A pipette shows its volume on a stack of number rings. This ring serves for both hundreds and tens, so we need 200,000 a year for 100,000 pipettes. For each full turn it must move the ring below by one figure, and hold it still in between.

Heights count from the ring's lower face. The rings stack at 7.4 mm and turn on a fixed tube, 12.0 mm at the foot of the lower ring and narrowing by 0.5° a side.

Pinions turn on an axle 11.2 mm from the tube's axis. They have eight 20° teeth of module 0.8.

- The pinion that this ring drives has all its teeth from -1 to 1 mm. Every other tooth goes on to 2.4 mm, and a 4.3 mm hub above that.
- The pinion that drives this ring begins at 6.4 mm.

A window shows 2.8 to 6.0 mm, where ten figures go. Only the counter's own friction loads the ring. It runs dry, at 5 to 40 °C.

Three jobs are stacked in 7.4 mm: pass on a carry, show a figure, and be driven. The ring is injection moulded in POM, which runs dry on the tube.

At the bottom, two teeth turn the pinion by two of its eight teeth once a turn. Above them a 17 mm rim, from 1.4 to 2.8 mm, overlaps the pinion's long teeth by 1 mm. Two of these straddle the rim and cannot turn until its single notch comes round.

The band for figures is 17.6 mm across, unbroken and 3.2 mm high, with 5.5 mm of circumference for each figure. On top are 20 teeth, so a two-tooth step is exactly one figure.

The carry teeth start 0.1 mm above the lower face, which keeps them off the ring below. The bore tapers with the tube, with 0.1 mm clearance a side at the lower place. In that place the carry teeth drive nothing, but one mould then makes both rings. All teeth open along the pull, and the gate is on a tooth's end, clear of the figures.

The model, in CadQuery:

```python
"""Digit ring."""

from math import acos, cos, degrees, pi, radians, sin, tan
import cadquery as cq

DRAFT = 0.5  # degrees a side, as on the tube
SLOPE = tan(radians(DRAFT))
PLAY = 0.2
CLOSE_PLAY = 0.1
RING_D = 17.6
RIM_D = 17
RING_H = 7.4
MODULE = 0.8
RING_TEETH = 20
BACKLASH = 0.16
TOOTH_H = 1.4
TOOTH_ANGLE = 360 / RING_TEETH
JOURNAL_D = 12


def polar(r, angle):
    return r * cos(radians(angle)), r * sin(radians(angle))


def revolved(*points):
    """A round body about Z from its (radius, height) corners."""
    return cq.Workplane("XZ").polyline(points).close().revolve(360, (0, 0, 0), (0, 1, 0))


def pin(d, wide, narrow):
    """A drafted peg or cored hole, d across at height wide."""
    return revolved((0, wide), (d / 2, wide), (d / 2 - SLOPE * abs(narrow - wide), narrow), (0, narrow))


def root_radius(teeth):
    return MODULE * (teeth / 2 - 1.25)


def tooth_gaps(teeth, angles, bottom):
    """Spaces between 20 degree involute teeth, one at each of the angles, TOOTH_H high from bottom."""
    pitch = MODULE * teeth / 2
    base, tip = pitch * cos(radians(20)), pitch + 1.1 * MODULE

    def involute(r):
        return tan(acos(base / r)) - acos(base / r)

    def half(r):
        return degrees((pi * MODULE + BACKLASH) / (4 * pitch) + involute(r) - involute(pitch))

    root = root_radius(teeth)
    root_y = root * tan(radians(half(base)))
    radii = (base, (base + tip) / 2, tip)
    start, middle, end = [polar(r, half(r)) for r in radii]
    low_start, low_middle, low_end = [polar(r, -half(r)) for r in radii]
    gap = (
        cq.Workplane("XY", origin=(0, 0, bottom))
        .moveTo(root, -root_y)
        .lineTo(root, root_y)
        .lineTo(*start)
        .threePointArc(middle, end)
        .lineTo(tip + 1, 0)
        .lineTo(*low_end)
        .threePointArc(low_middle, low_start)
        .close()
        .extrude(TOOTH_H)
        .val()
    )
    return cq.Compound.makeCompound(
        [gap.rotate(cq.Vector(0, 0, 0), cq.Vector(0, 0, 1), angle) for angle in angles]
    )


def carry_drum(top):
    """From below: two carry teeth, the notched rim that locks the pinion, and the unbroken band for the numerals."""
    carry_teeth = (
        cq.Workplane("XY", origin=(0, 0, CLOSE_PLAY))
        .polyline([(0, 0), polar(RIM_D, -TOOTH_ANGLE), polar(RIM_D, TOOTH_ANGLE)])
        .close()
        .extrude(TOOTH_H - CLOSE_PLAY)
        .intersect(cq.Workplane("XY").circle(RIM_D / 2).extrude(TOOTH_H))
        .cut(tooth_gaps(RING_TEETH, (-TOOTH_ANGLE, 0, TOOTH_ANGLE), 0))
    )
    rim = (
        cq.Workplane("XY", origin=(0, 0, TOOTH_H))
        .circle(RIM_D / 2)
        .extrude(TOOTH_H)
        .cut(tooth_gaps(RING_TEETH, [0], TOOTH_H))
    )
    return (
        rim.union(pin(2 * root_radius(RING_TEETH) + 0.1, TOOTH_H, 0))
        .union(carry_teeth)
        .union(pin(RING_D, top, 2 * TOOTH_H))
    )


result = (
    carry_drum(RING_H - TOOTH_H)
    .union(pin(RING_D, RING_H - TOOTH_H, RING_H))
    .cut(tooth_gaps(RING_TEETH, [k * TOOTH_ANGLE for k in range(RING_TEETH)], RING_H - TOOTH_H))
    .cut(pin(JOURNAL_D + PLAY, 0, RING_H))
)
```
